- Digit ring of a mechanical counter. Two are used, one above the other at a pitch of 5.2, so 60,000 a year.
- Datum: z = 0 at the lower edge of the digits; the axis is that of a fixed tube, 10.8 across at the lower place and 10.7 at the upper.
- Pinion axis: 10.5 from the tube's axis. Pinions have 8 teeth of module 0.75, tip radius 3.75.
- The pinion above drives the ring all the time, with teeth from z 3.25 up. At the upper place four 1.1 mm dogs, on radius 7.35, drive it instead from z 3.1 up.
- The pinion below has all its teeth from z -1.95 to -0.25; every second one continues to 0.85. Once a turn the ring must move it a quarter turn, and otherwise hold it still.
- Ten digits, read through a 6 mm window.
- Light finger loads; autoclave at 121 °C.

One shape has to be driven at its top and drive at its foot, in both places, so a single PPSU moulding serves. PPSU keeps fine teeth through steam.

The drum is 16 across and 3 high, which gives each digit 5 mm of rim. Above it stand 20 teeth, 1.1 high. Two pinion teeth therefore move the ring 2/20 of a turn: one digit. The gaps between the same teeth take the dogs.

Below the drum are only two teeth with a notch between them. They turn the lower pinion by two of its eight teeth, a quarter turn. For the rest of the turn, its long teeth lie against the plain drum and cannot rotate. The notch rises 1.3 into the drum, so that a long tooth, which reaches 0.85, can swing through.

A hub of 6.4 radius at the foot rests on the ring below and sets the 5.2 pitch. The bore leaves 0.08 mm round the tube at the lower place and about 0.13 at the upper.

The model, in FreeCAD:

```python
"""Hundreds ring. Also the tens ring. The drum locks a pinion's long teeth, until two carry teeth and the notch between them turn it a quarter."""

import FreeCAD as App
import Part
from FreeCAD import Vector
from math import acos, cos, pi, radians, sin, tan

draft = 0.5
lean = tan(radians(draft))
play = 0.1
ring_r = 8
drum_h = 3
layer = 1.1
ring_pitch = 5.2
thousands_z = 208.3
tens_z = 219.9
tube_r = 5.45
ring_play = 0.08
module, wheel_teeth, pinion_teeth, wheel_tip, pinion_tip, shift, backlash = 0.75, 20, 8, 7.95, 3.75, 0.1, 0.08
axle_r = module * (wheel_teeth + pinion_teeth) / 2
axle_angle = 118
hundreds_z = tens_z - ring_pitch


def gear(z, teeth, turn, count=None, every=1):
    """Involute teeth of a ring or a carry pinion; the first points along turn."""
    pressure, count = radians(20), count or teeth // every
    x, tip_r, root_r = (shift, pinion_tip, axle_r - ring_r - 0.25) if teeth == pinion_teeth else (-shift, wheel_tip, axle_r - pinion_tip - 0.25)
    pitch_r = module * teeth / 2
    base_r = pitch_r * cos(pressure)

    def polar(r, angle):
        return Vector(r * cos(angle), r * sin(angle), z)

    def point(r, side, angle):
        roll = acos(min(1, base_r / r))
        half = (pi / 2 + 2 * x * tan(pressure) - backlash / module) / teeth + tan(pressure) - pressure - tan(roll) + roll
        return polar(r, angle + side * half)

    angles = [radians(turn + 360 * every * i / teeth) for i in range(count)]
    angles.append(angles[0] + 2 * pi)
    curves = []
    for angle, following in zip(angles, angles[1:]):
        a, b = [[point(r, side, angle) for r in (root_r, base_r, (base_r + tip_r) / 2, tip_r)] for side in (1, -1)]
        curves += [
            Part.LineSegment(b[0], b[1]),
            Part.Arc(b[1], b[2], b[3]),
            Part.LineSegment(b[3], a[3]),
            Part.Arc(a[3], a[2], a[1]),
            Part.LineSegment(a[1], a[0]),
            Part.Arc(a[0], polar(root_r, (angle + following) / 2), point(root_r, -1, following)),
        ]
    return Part.Face(Part.Wire([curve.toShape() for curve in curves]))


def tube_at(z):
    """Outer radius of the tube on which the digit rings run."""
    return tube_r - (z - thousands_z) * lean


ahead, root_r = axle_angle + 18, axle_r - pinion_tip - 0.25
ring = Part.makeCylinder(ring_r, drum_h)
ring = ring.fuse(gear(drum_h, wheel_teeth, axle_angle + 9).extrude(Vector(0, 0, layer)))
ring = ring.fuse(gear(0, wheel_teeth, ahead - 9, count=2).extrude(Vector(0, 0, play - layer))).removeSplitter()

corners = [(root_r, -0.45), (ring_r + play, -1), (ring_r + play, 1), (root_r, 0.45), (root_r, -0.45)]
notch = Part.Face(Part.makePolygon([Vector(x, y, -layer) for x, y in corners]))
notch = notch.extrude(Vector(0, 0, 2 * layer + 2 * play))
ring = ring.cut(notch.rotated(Vector(0, 0, 0), Vector(0, 0, 1), ahead))

base = Vector(0, 0, -layer)
ring = ring.fuse(Part.makeCylinder(root_r - play, layer, base)).removeSplitter()
ring = ring.cut(Part.makeCone(tube_at(hundreds_z - layer) + ring_play, tube_at(tens_z - layer) + ring_play, ring_pitch, base))

result = ring
Part.show(result)
```
